Behind the sliding glass front of a laminar flow cabinet there is a gap to the fixed wall above the opening. Air and UV-C light would escape through it. We need a seal that stays on the wall while the glass slides past.

The datum is the wall's lower edge; heights run up the slope. The wall's face and the back of the glass are parallel and nominally 22.5 mm apart. The gap between them is 1290 mm wide, of which the glass's guides take 2.5 mm at each end, and 15 mm in the last 3 mm before the glass. The glass has 0.5 mm of play each way and leans towards the wall, so 22 mm is usual. It travels 370 mm up and down. When it is shut, its top edge is at 33 mm.

Two rope fixings of 22 mm diameter, 612 mm to each side of the centre, move with the glass through the gap. A switch's terminals begin at 26 mm.

The sash is balanced and moved with one hand, so the seal may add 1 N at most, in both directions. Ethanol is used nearby. 300 a year.

Bridging 22 mm while adding less than 1 N calls for a stiff base and a very soft edge. The profile has a 10 mm foot on the wall, a 2 mm thick leg standing out from it, and a lip 15 mm long and only 0.8 mm thick.

The lip points up the slope at 15 degrees to the glass. Glass moving up trails it. Glass moving down pushes against its tip, but at so flat an angle it would jam only with a friction coefficient above 1 / tan 15° = 3.7.

Glass pulled forward stands at 23 mm, where a lip that reached only 22.7 mm would leave a slit of 0.3 mm. So the lip, unbent, reaches 23.2 mm, and with the glass leaning back it is bent by 1.2 mm. For rubber of 5 MPa that takes 3 x 5 x 46 x 1.2 / 15.5³ = 0.22 N over the whole length.

The lip ends at 25 mm, below the switch and still on the glass when the sash is shut. A length of 1194 mm passes between the rope fixings with 4 mm at each end. That leaves some 45 mm of the gap open at each end, and air and UV-C light still escape there. Before the cabinet is built, a soft brush strip 45 mm long and 23 mm high must be added on the wall at each end, through which the fixings and ropes can pass; its drag, which counts towards the 1 N, and the stray UV-C are to be measured on the first cabinet. The model still lacks both brush strips. EPDM stands ethanol and UV-C, and a constant section is simply extruded and cut.

The model, in OpenSCAD:

```openscad
// Sash wiper. Its thin lip lies almost flat on the back of the pane, between the two hangers, so that it wipes both ways without wedging.

$fn = 96;

GLASS = 5;
SASH_D = 27;
WALL_D = 52;
WIPER_L = 1194;
WIPER_FOOT = [10, 2];
WIPER_LIP = [15, 0.8];
WIPER_LEAN = 15;
WIPER_PRESS = 0.7;  // more than the 0.5 that the glass can move away

foot = WIPER_FOOT[0];
wall = WIPER_FOOT[1];
lip = WIPER_LIP[0];
thin = WIPER_LIP[1];
reach = WALL_D - SASH_D - GLASS / 2 + WIPER_PRESS;
root = reach - lip * tan(WIPER_LEAN);
leg = foot - wall;

module wiper() {
    rotate([90, 0, 90])
        linear_extrude(WIPER_L, center = true)
            polygon([
                [0, 0],
                [foot, 0],
                [foot, root - thin],
                [foot + lip, reach - thin],
                [foot + lip, reach],
                [foot, root],
                [leg, root],
                [leg, wall],
                [0, wall]
            ]);
}

wiper();
```
